- Job: with a strap behind, it ties a lifting block to the side of a mast column.
- Datum: the column's axis at the block's mid-height; x outward.
- Column: 120 wide, flat front face. The block, 70 high and flush with that face, begins at x = 60.
- M16 bolts pass from front to back at x = -32, 32 and 90.
- A chain pulls the block up with 3.6 kN at x = 163; each strap takes half.
- A falling weight passes beside the column, inward of it, and juts out past the plane of its front face; the weight's side is at x = -125, with 1 of side play. Its cheek reaches further, to x = -67, but runs 10 behind the plane of the column's front face, with 0.5 of play toward it.
- Dry hall, six a year.

Flat plate does this job: S355, 20 mm thick, laser-cut and drilled. It is 70 mm high like the block, with three 16.5 mm holes in line.

The bending is greatest at the column's outer bolt, x = 32: 1.8 kN x 131 mm = 236 Nm. With the hole taken out, the section has 16.1 cm³, so the stress is 15 MPa. The clamped bolts pass the force by friction, and the plate stays stiff enough to spread their pressure.

Outward it ends at x = 115, which leaves 25 mm beyond the last hole's centre. Inward it runs to x = -110, 50 mm past the column's side. The falling weight's side then clears it by 15 mm, or 14 with its play taken up. The weight's cheek passes behind this inner end with 10 mm to spare, or 9.5 with its play taken up, so nothing may stand out from the strap's back there. The corners are rounded by 6 mm.

The part in build123d (millimetres):

```python
"""Front strap, seen from the front: x outward and y up from the column's axis at the block's mid-height; z = 0 is the middle of the plate."""

from build123d import *

PLATE = 20  # thickness
BLOCK_H = 70
BLOCK_FRONT = (-110, 115)
BLOCK_BOLTS = (-32, 32, 90)
BASE = (Align.CENTER, Align.CENTER, Align.MIN)
DOWN = (0, 0, -1)


def toward(point, way):
    return Plane(point, z_dir=way).location


def boss(points, way, d, length, mode=Mode.ADD):
    with Locations(*[toward(p, way) for p in points]):
        Cylinder(d / 2, length, align=BASE, mode=mode)


def drill(points, way, d, depth):
    boss(points, way, d, depth, Mode.SUBTRACT)


def through(points, d, thickness):
    drill([(x, y, thickness / 2) for x, y in points], DOWN, d, thickness)


def outline(points, radius=0):
    """A polygon whose corners are rounded by radius, or by their own third value."""
    with BuildSketch() as sketch:
        Polygon(*[p[:2] for p in points], align=None)
        for p in points:
            if r := (p[2] if len(p) > 2 else radius):
                fillet(sketch.vertices().sort_by_distance((*p[:2], 0))[0], r)
    return sketch.sketch


def plate(sketch, thickness, mode=Mode.ADD):
    extrude(sketch, amount=thickness / 2, both=True, mode=mode)


def oblong(x, y, radius=3):
    return outline([(x[0], y[0]), (x[1], y[0]), (x[1], y[1]), (x[0], y[1])], radius)


span = BLOCK_FRONT

with BuildPart() as part:
    plate(oblong(span, (-BLOCK_H / 2, BLOCK_H / 2), 6), PLATE)
    through([(x, 0) for x in BLOCK_BOLTS], 16.5, PLATE)

result = part.part
```
